An instrument head rides up and down a column on a carriage, wound by a hand knob. This part is the fixed toothed member in the column's back, and it also keeps the carriage from turning. Datum: column axis, heights above the bench.

- Column slot: 6.05 mm wide, floor 3.5 mm behind the axis, usable from 129 mm to the column's top at 420 mm.
- Two M3 × 10 cap screws into the slot floor at 134.25 and 415.75 mm, threads 6.5 mm deep. Their heads stop the carriage.
- Pinion: module 0.6, 18 teeth, 20°, axis 13.3 mm behind the column's; it travels from 154 to 404 mm.
- Carriage keyway: 6.1 mm wide, bottom 8.8 mm behind the axis.
- Worst load: 2 N m on the knob against a stop.
- 1,500 a year; no rust in a damp lab.

The pinion's pitch radius is 5.4 mm, so the pitch line lies 7.9 mm behind the column's axis and the tooth tips at 8.5 mm. That makes the bar 5 mm high, 0.3 mm clear of the keyway's bottom, and leaves each screw 5 mm of thread.

Its width is 6 mm: 0.05 mm of play in the slot and 0.1 mm in the keyway, so the bar itself is the key.

A knob torque of 2 N m puts 2,000 / 5.4 = 370 N on a tooth, about 210 MPa at its root. C45 steel carries that. I saw the bar, mill the teeth with a rack cutter and nickel plate it against rust.

The teeth run from about 149 to 409 mm, some 5 mm past the pinion's travel at each end. The plain ends take the 3.4 mm screw holes. Tooth gaps are cut 0.06 mm wider than half the pitch, for backlash.

CAD program (CadQuery, mm):

```python
"""Rack."""

from math import pi, radians, tan
import cadquery as cq

CLEAR = {2: 2.4, 2.5: 2.9, 3: 3.4, 4: 4.5, 6: 6.6}
COLUMN_TOP = 420
MODULE = 0.6
BACKLASH = 0.06
RACK_W = 6
RACK_H = 5
RACK_FOOT = 129
SLOT_FLOOR = 3.5
LIFT_DOWN, LIFT_UP = 102, 148
RACK_PITCH_Y = SLOT_FLOOR + RACK_H - MODULE
CARRIAGE_Z = 239
PINION_Z = 17
STOP_Z = 26
RACK_SCREWS = [CARRIAGE_Z - LIFT_DOWN - 2.75, CARRIAGE_Z + STOP_Z + LIFT_UP + 2.75]  # their heads end the travel
RACK_GAPS = [CARRIAGE_Z + PINION_Z + k * pi * MODULE for k in range(-57, 82)]


def slope(angle):
    return tan(radians(angle))


top, half = SLOT_FLOOR + RACK_H, (pi * MODULE / 2 + BACKLASH) / 2
gap = [(RACK_PITCH_Y + rise, side * (half + rise * slope(20))) for side, rise in ((-1, MODULE), (-1, -1.25 * MODULE), (1, -1.25 * MODULE), (1, MODULE))]
profile = [
    (SLOT_FLOOR, RACK_FOOT),
    (top, RACK_FOOT),
    *[(y, z + dz) for z in RACK_GAPS for y, dz in gap],
    (top, COLUMN_TOP),
    (SLOT_FLOOR, COLUMN_TOP),
]
rack = (
    cq.Workplane("YZ")
    .polyline(profile)
    .close()
    .extrude(RACK_W / 2, both=True)
    .copyWorkplane(cq.Workplane("XZ", origin=(0, SLOT_FLOOR, 0)))
    .pushPoints([(0, z) for z in RACK_SCREWS])
    .hole(CLEAR[3])
)

result = rack
```
